- Four of these carry a rover's equipment deck above its body; that makes 8 a year.
- Below: a 3 mm sheet shelf with two 5.5 mm holes, 20 mm apart along the vehicle, open from underneath.
- Above, 42 mm over the shelf: the underside of a deck rail, 20 mm wide, with a 6 mm T-slot along its middle. The middle of the slot is in line with the shelf's holes.
- Load on each in a 1 g jolt: 130 N up or down, and 35 N sideways at the rail.
- The deck must come off with hand tools and allow some shift along the rail.
- Outdoor use in sand.

The rail above has T-slots, so a short piece of the same family of profile lets standard fittings do the joining. I saw 42 mm off an anodised 20 x 40 section in 6063-T6, with its long side along the vehicle.

That section has two core holes 20 mm apart, which match the shelf. At 4.2 mm they are already the tapping size for M5, so the lower end only needs threads, 14 mm deep. Screws come up from under the shelf.

The upper end stays plain. A corner bracket on each narrow face joins its slot to the rail's, and a 35 mm leg fits within the 42 mm height. Loosened, the brackets slide along the rail.

Sideways, 35 N x 42 mm is 1.5 N m at the foot. Over the 10 mm from the screws to the edge, that pulls 147 N, shared by two M5.

CAD program (build123d, mm):

```python
"""Stub."""

from collections import namedtuple
from math import radians, tan
from build123d import *

LID_Z = 446
DECK_Z = 528
SLOT = [(3.1, 0), (3.1, 1.8), (5.5, 1.8), (5.5, 3.4), (2.8, 6.1)]  # half width, depth
CORE_D, PROFILE_EDGE = 4.2, 0.8
PITCH = {3: 0.5, 4: 0.7, 5: 0.8, 6: 1, 8: 1.25, 16: 1.5}
Z = Vector(0, 0, 1)
CUT = Mode.SUBTRACT


def frame(at, z=Z, x=None):
    return Location(Plane(origin=at, x_dir=x, z_dir=z))


Bore = namedtuple("Bore", "at along d depth tap blind sink")


def tapped(size, points, along, depth, blind=False):
    return [Bore(Vector(p), Vector(along), round(size - PITCH[size] + 0.01, 1), depth, size, blind, 0) for p in points]


def full_depth(hole):
    """How deep the drill's full diameter goes: three pitches past a blind thread."""
    return hole.depth + (3 * PITCH[hole.tap] if hole.tap and hole.blind else 0)


def bore(holes):
    """Cuts a table of holes into the part that is being built."""
    tools = []
    for h in holes:
        r, deep = h.d / 2, full_depth(h)
        wall = [(h.sink / 2, 0), (r, h.sink / 2 - r)] if h.sink else [((h.tap or h.d) / 2, 0)]
        wall += [((h.tap or h.d) / 2, h.depth)] + ([(r, h.depth), (r, deep)] if deep > h.depth else [])
        point = deep + (r * tan(radians(31)) if h.blind else 0)
        section = Face(Wire.make_polygon([(u, 0, w) for u, w in [(0, 0), *wall, (0, point)]]))
        tools.append(Solid.revolve(section, 360, Axis.Z).moved(frame(h.at, h.along)))
    add(tools, mode=CUT)


def polygon(points, mode=Mode.ADD):
    """A polygon through points listed either way round."""
    area = sum(a[0] * b[1] - a[1] * b[0] for a, b in zip(points, points[1:] + points[:1]))
    return Polygon(*(points if area > 0 else points[::-1]), align=None, mode=mode)


def pierce(d, points):
    with Locations(*points):
        Circle(d / 2, mode=CUT)


def profile_cores(cells):
    return [(20 * i - 10 * (cells - 1), 0) for i in range(cells)]


def profile_outline(cells):
    """The section of a slotted profile, 20 x cells wide and 20 high."""
    half, points = 10 * cells, []
    for turn, along, out, slots in ((0, half, 10, [x for x, _ in profile_cores(cells)]), (90, 10, half, [0])):
        notch = [(-w, d) for w, d in SLOT] + SLOT[::-1]
        side = [(PROFILE_EDGE - along, 0), *[(x + w, d) for x in slots for w, d in notch], (along - PROFILE_EDGE, 0)]
        points += [(out - d, u) if turn else (u, d - out) for u, d in side]
    return points + [(-x, -y) for x, y in points]


PROFILE_HOLLOW = [(2.7, -8.2), (2.7, -6.2), (6.1, -2.8), (6.1, 2.8), (2.7, 6.2), (2.7, 8.2)]
PROFILE_HOLLOW += [(-x, -y) for x, y in PROFILE_HOLLOW]


def end_threads(cells, *ends):
    return [hole for z in ends for hole in tapped(5, [(*p, z) for p in profile_cores(cells)], -Z if z else Z, 14)]


STUB_L = DECK_Z - 40 - LID_Z
cells = 2
length = STUB_L
holes = end_threads(2, 0)

with BuildPart() as bar:
    with BuildSketch():
        polygon(profile_outline(cells))
        pierce(CORE_D, profile_cores(cells))
        if cells == 2:
            polygon(PROFILE_HOLLOW, CUT)
    extrude(amount=length)
    for hole in holes:
        bore([hole])

result = bar.part
```
